A 500 kg forklift battery rolls in and out sideways over two parallel rails, which lie 300 mm apart on a steel slab 980 mm long. With the slab's top and the middle of its length as datum, M10 threads for countersunk screws lie 400 mm to either side, and the tray's flat underside, 940 mm long, passes at 22 mm. Each rail holds a row of bought stud rollers on its outer side: 19 mm in diameter, with a plain 8 mm shank 10 mm long and an M8 thread that ends 20 mm from the shoulder. During a change as few as four rollers may carry the battery; the yearly need is 80 rails.

The rollers must stand proud of everything else, so the rail is 20 mm high under a tray at 22 mm, and its screws are sunk. The roller axes lie 12.5 mm up: 22 less half of 19.

S235 flat bar, 40 x 20 mm, is sawn to 960 mm and drilled in a jig. It needs no other shaping, and zinc plating protects it from scuffs that would lift paint.

Six rollers at 180 mm pitch keep at least five under the 940 mm tray when it is in place. With only four rollers loaded, each takes 4.9 / 4 = 1.2 kN beside the rail. A thread alone would let the stud work loose, so each hole starts with an 11 mm seat reamed 8 H7 for the shank, and the M8 thread lies behind it. The 40 mm width holds the whole blind hole.

CAD program (CadQuery, mm):

```python
"""Battery rail."""

import cadquery as cq

PITCH = {3: 0.5, 4: 0.7, 5: 0.8, 6: 1, 8: 1.25, 10: 1.5, 12: 1.75, 16: 2, 20: 2.5}
CLEAR = {3: 3.4, 4: 4.5, 5: 5.5, 6: 6.6, 8: 9, 10: 11, 12: 13.5, 16: 17.5}
SUNK_HEAD = 2.24  # ISO 10642 head, times the thread's diameter
RAIL_HALF = 20
RAIL_H = 20
RAIL_HOLES = (-400, 400)
BED_H = 22
BED_ROLLER_D = 19
BED_STUD_L = 20
BED_ROLLER_Y = [180 * k - 450 for k in range(6)]
BED_STUD_D = 8
BED_SEAT_L = 11


def bores(body, diameter, x, depth):
    """Cut a bore for each roller stud, from x towards -x."""
    mouths = cq.Workplane("YZ", origin=(x, 0, BED_H - BED_ROLLER_D / 2))
    return (
        body.copyWorkplane(mouths)
        .pushPoints([(y, 0) for y in BED_ROLLER_Y])
        .circle(diameter / 2)
        .cutBlind(-depth)
    )


def tapped(body, size, x, depth):
    """Blind threads, with their core holes three pitches deeper."""
    body = bores(body, size, x, depth)
    return bores(body, size - PITCH[size], x, depth + 3 * PITCH[size])


rail = (
    cq.Workplane("XY")
    .box(2 * RAIL_HALF, 960, RAIL_H, centered=(True, True, False))
    .copyWorkplane(cq.Workplane("XY", origin=(0, 0, RAIL_H)))
    .pushPoints([(0, y) for y in RAIL_HOLES])
    .cskHole(CLEAR[10], SUNK_HEAD * 10, 90)
)
rail = bores(rail, BED_STUD_D, RAIL_HALF, BED_SEAT_L)  # reamed H7 for the shank of a KR 19
rail = tapped(rail, BED_STUD_D, RAIL_HALF - BED_SEAT_L, BED_STUD_L + 2 - BED_SEAT_L)

result = rail
```
